The front half of a reception robot's base needs its outer skin. Datum: the robot's centre at floor level, in mm.

- A matching rear half meets it in the upright plane through the axle.
- Frame posts face forward with M5 threads at y ±112: at 147.5 ahead, 169 up, and at 81.5 ahead, 335 up. Separate spacers will bridge to your skin; give them a place and a way in for the key.
- Wheel covers bulge out at each side, radius 204 about a point 88 up. Their flange, radius 214 about 100 up, lies at y ±190.
- Below 102 up a scanner needs a clear view.
- The torso's hem is an arc of radius 222, lowest at 405 up, running out level at 465. This half must come off forward with the torso in place.
- Inside, a deck 350 × 352 lies 224 up.

Keep the robot under 600 wide. Someone may lift here with 150 N. Volume is 20 a year, in customers' colours.

A skin this large, in twenties, suits vacuum forming: one simple tool, then a router for the edges. I use ABS with a 3 mm wall, which takes paint well. The sides close in by 1.6 degrees toward the front, so the half leaves its tool and also pulls off the robot straight ahead.

The lower edge stops at 102 mm for the scanner. Wheel arches of radius 210 overlap the covers' 214 mm flange by 4 mm, which hides the gap. The upper edge follows the hem 1 mm below it, so the torso can stay on. At the joint each half ends 0.2 mm short of the plane.

Four 22 mm holes in line with the posts' threads locate the spacers and let a key in. The lift is not shared evenly: a hand under one swell pulls about 260 mm out, so the two fixings on that side take 150 × (260 + 112) / 224 = 249 N, about 125 N each. The hand also pulls behind the threads, which draws the upper fixings forward with up to 150 × 147.5 / 166 = 133 N, nearly all of it on the near one. On the edge of a 22 mm hole in a 3 mm wall, 125 N is 1.9 MPa, against some 40 for ABS, so the holes hold. They don't keep the skin from coming forward, so the spacers must be bonded behind it: on a 40 mm flange round the hole, 877 mm², 133 N is 0.15 MPa, against some 10 for methacrylate adhesive.

Over the wheels the skin swells to about 520 mm across, well inside the limit, and it narrows to a waist under the torso.

The model, in build123d:

```python
"""Front base shell."""

import functools
import math
from build123d import *

WALL = 3  # all shells
LEAN = math.tan(math.radians(1.6))  # draft of the formed halves
SLOT_Z1 = 102
ARCH_Z, ARCH_R = 100, 210
WAIST = (105, 159, 2.5)  # the base's waist under the torso's hem: half length, half width, fullness
BASE_ROWS = [(80, 223, 208, 40, 0, 90, 0), (126, 224, 208, 40, 0, 90, 0), (168, 218, 208, 40, 0, 90, 0), (207, 201, 208, 28, 0, 90, 0),
             (243, 181, 209, 12, 0, 90, 0), (272, 166, 225, 5.5, 0, 89, -0.5), (297, 155, 258, 3.6, 0, 88, -0.8), (322, 145, 262, 3.3, 0, 86, 0),
             (345, 137, 248, 3.2, 0, 84, 0.6), (363, 131, 231, 3.2, 0, 82, 0.6), (375, 127, 222, 3.2, 0.25, 83, 0.6), (381, 125, 218, 3.2, 1, 86, 0.6),
             (395, 121, 211, 3.2, 1, 97, 0.5), (414, 116, 204, 3.2, 1, 116, 0.4), (431, 111, 200, 3.1, 1, 130, 0.4), (445, 106, 197, 2.8, 1, 139, 0.6),
             (455, 97, 183, 2, 1, 141, 0.8), (461, 105, 161, 2.5, 1, 130, 0.8), (474, 105, 159, 2.5, 1, 128, 0.5), (488, 105, 159, 2.5, 1, 128, 0), (504, 105, 159, 2.5, 1, 128, 0)]
WELL_D = 22
SEAM_GAP = 0.4
COVER_Y0 = 190
TORSO_ROWS = [(380, 110, 110, 160, 2.45, 0), (450, 113, 113, 166, 2.45, 0), (515, 118, 118, 177, 2.4, 0), (575, 123, 123, 189, 2.35, 0),
              (618, 125, 125, 195, 2.3, 0), (644, 126, 126, 198, 2.3, 0), (657, 127, 127, 199, 2.3, 0), (663, 127, 127, 200, 2.3, 0),
              (680, 128, 128, 200, 2.3, 0), (700, 128, 128, 202, 2.3, 0), (730, 129, 129, 204, 2.25, 0), (785, 127, 127, 205, 2.2, 0),
              (840, 120, 120, 202, 2.2, 0.2), (880, 109, 109, 195, 2.2, 0.4), (898, 102, 102, 188, 2.2, 0.5), (910, 95, 95, 182, 2.2, 0.6),
              (922, 86, 88, 174, 2.2, 0.8), (938, 70, 79, 160, 2.1, 1), (951, 57, 74, 126, 2, 1), (966, 48, 68, 94, 2, 1),
              (986, 40, 61, 73, 2, 1), (1004, 38, 59, 69, 2, 0.4), (1020, 38, 59, 69, 2, 0)]
WEDGE_ROWS = {618: 0.03, 644: 0.18, 657: 0.56, 663: 1, 680: 1, 700: 1, 730: 1, 785: 1, 840: 1, 880: 1, 898: 1, 910: 1, 922: 0.2}
WEDGE_HALF = 88
WEDGE_BLEND = [(0, 1), (0.36, 1), (0.66, 1), (0.87, 1), (1.04, 1), (1.07, 0.62), (1.13, 0.31), (1.24, 0.11), (1.39, 0.02), (1.57, 0)]
SCREEN_AT, SCREEN_LEAN = (-150, 0, 789), 20
HEM_Z, HEM_R, HIP_Z = 405, 222, 465  # the torso's lower edge: an arc at front and back, level on the hips
HEM_GAP = 1  # the base ends so far under the hem, so that each half comes off by itself
PLATE = 3.04
CASTOR_H = 55
POST_L = 163
POST_Y = 112
POST_HOLE_Z = 111
CHASSIS_Z = CASTOR_H + PLATE  # top faces
DECK_Z = CHASSIS_Z + POST_L + PLATE
LOW_WELL_Z, HIGH_WELL_Z = CHASSIS_Z + POST_HOLE_Z, DECK_Z + POST_HOLE_Z


def blend(points, steps):
    """A smooth run from the first to the last of the points, drawn toward those between."""
    p = [points[0] * 2 - points[1], *points, points[-1] * 2 - points[-2]]
    spots = [(k, i / steps) for k in range(len(points) - 1) for i in range(steps)] + [(len(points) - 2, 1)]
    return [(p[k] * (1 - t) ** 3 + p[k + 1] * (3 * t ** 3 - 6 * t * t + 4) + p[k + 2] * (3 * (t + t * t - t ** 3) + 1) + p[k + 3] * t ** 3) / 6 for k, t in spots]


def through(points):
    return Edge.make_spline(points, parameters=[k / (len(points) - 1) for k in range(len(points))])


def oval(a, b, n, t):
    """A point of an oval with half axes a and b: n = 2 is an ellipse, 40 nearly a rectangle."""
    return tuple(size * math.copysign(round(abs(v), 12) ** (2 / n), v) for size, v in ((a, math.cos(t)), (b, math.sin(t))))


def depth_at(a, b, n, y):
    return a * (1 - (y / b) ** n) ** (1 / n)


def round_to_side(a, b, n, y, shares):
    """Points of an oval from beyond y to its widest place."""
    start = math.asin((y / b) ** (n / 2))
    return [oval(a, b, n, start + (math.pi / 2 - start) * share) for share in shares]


def drafted(quarter, z, tilt, way):
    """A section of a formed half from seam to seam; way is -1 for the front, 1 for the back."""
    half = quarter[-1][1]
    points = [Vector(way * x, y * (1 - LEAN * x / half), z - LEAN * tilt * x * y / half) for x, y in quarter]
    return ([Vector(p.X, -p.Y, p.Z) for p in points[:0:-1]] + points)[::way]


def base_section(z, a, b, n, scoop, width, tilt):
    floor = [(depth_at(a, b, n, y) * (1 - scoop) + depth_at(*WAIST, y) * scoop, y) for y in (width * k for k in (0, 0.26, 0.5, 0.72, 0.89, 1))]
    horn = [(depth_at(a, b, n, y), y) for y in (width + (b - width) * k for k in (0.14, 0.34))]
    return drafted(floor + horn + round_to_side(a, b, n, horn[-1][1], (0.03, 0.2, 0.45, 0.72, 0.93, 1) if n > 6 else (0.13, 0.3, 0.5, 0.7, 0.88, 1)), z, tilt, -1)


def torso_section(z, front, back, half, n, tilt, way):
    a, rise = (front, WEDGE_ROWS.get(z, 0)) if way < 0 else (back, 0)
    screen = -SCREEN_AT[0] - (z - SCREEN_AT[2]) * math.tan(math.radians(SCREEN_LEAN))
    chest = []
    for place, share in WEDGE_BLEND:
        y = place * min(WEDGE_HALF, half * 0.47)
        x = depth_at(a, half, n, y)
        chest.append((x + (screen - x) * rise * share, y))
    return drafted(chest + round_to_side(a, half, n, y, (0.21, 0.43, 0.64, 0.82, 0.94, 1)), z, tilt, way)


def pod_section(z, front, back, half, n, tilt):
    return [Vector(*oval(min(front, back), half, n, math.pi * k / 18), z) for k in range(19)]


@functools.cache
def net(name):
    """Points of the skin of a formed half, section by section."""
    sections = {"base": lambda: [base_section(*row) for row in BASE_ROWS], "chest": lambda: [torso_section(*row, -1) for row in TORSO_ROWS],
                "back": lambda: [torso_section(*row, 1) for row in TORSO_ROWS], "pod": lambda: [pod_section(*row) for row in TORSO_ROWS[1:4] + TORSO_ROWS[5:6] + TORSO_ROWS[10:-2]]}[name]()
    return list(zip(*(blend(line, 2) for line in zip(*(blend(section, 2) for section in sections)))))


@functools.cache
def hull(name, under=0):
    """The solid body of a formed half, so far under its skin."""
    grid, rows = net(name), []
    shut = Vector(0, 1, 0) if name == "pod" else Vector(1, 0, 0)
    for i, section in enumerate(grid):
        rows.append([])
        for k, p in enumerate(section):
            across = section[min(k + 1, len(section) - 1)] - section[max(k - 1, 0)]
            up = grid[i + 1][k] - grid[i - 1][k] if 0 < i < len(grid) - 1 else Vector(0, 0, 1)
            out = across.cross(up).normalized()
            rows[-1].append(p - (out if 0 < k < len(section) - 1 else out - shut * out.dot(shut)) * under)
    face = Face.make_gordon_surface([through(row) for row in rows], [through([row[k] for row in rows]) for k in (0, -1)])
    bottom, *seams, top = face.edges().sort_by(Axis.Z)
    chords = [Edge.make_line(end @ 0, end @ 1) for end in (bottom, top)]
    return Solid(Shell([face, Face(Wire([bottom, chords[0]])), Face(Wire([top, chords[1]])), Face(Wire([*seams, *chords]))])).fix()


def base_wells():
    with BuildSketch(mode=Mode.PRIVATE) as wells:
        with Locations(*[(y, z) for y in (-POST_Y, POST_Y) for z in (LOW_WELL_Z, HIGH_WELL_Z)]):
            Circle(WELL_D / 2)
    return wells.sketch


def waist_window():
    """The base's edge follows the torso's hem."""
    with BuildSketch(mode=Mode.PRIVATE) as window:
        with Locations((0, HEM_Z + HEM_R)):
            Circle(HEM_R + HEM_GAP)
    return window.sketch


@functools.cache
def base_half():
    with BuildPart(mode=Mode.PRIVATE) as shell:
        add(hull("base"))
        add(hull("base", WALL), mode=Mode.SUBTRACT)
        with Locations((-SEAM_GAP / 2, 0, SLOT_Z1)):
            Box(300, 600, HIP_Z - HEM_GAP - SLOT_Z1, align=(Align.MAX, Align.CENTER, Align.MIN), mode=Mode.INTERSECT)
        with BuildSketch(Plane.XZ.offset(COVER_Y0), Plane.XZ.offset(-COVER_Y0 - 100)):  # wheel arches
            with Locations((0, ARCH_Z)):
                Circle(ARCH_R)
        extrude(amount=100, mode=Mode.SUBTRACT)
        with BuildSketch(Plane.YZ):
            add(base_wells())
            add(waist_window())
        extrude(amount=-300, mode=Mode.SUBTRACT)
    return shell.part


result = base_half()
```
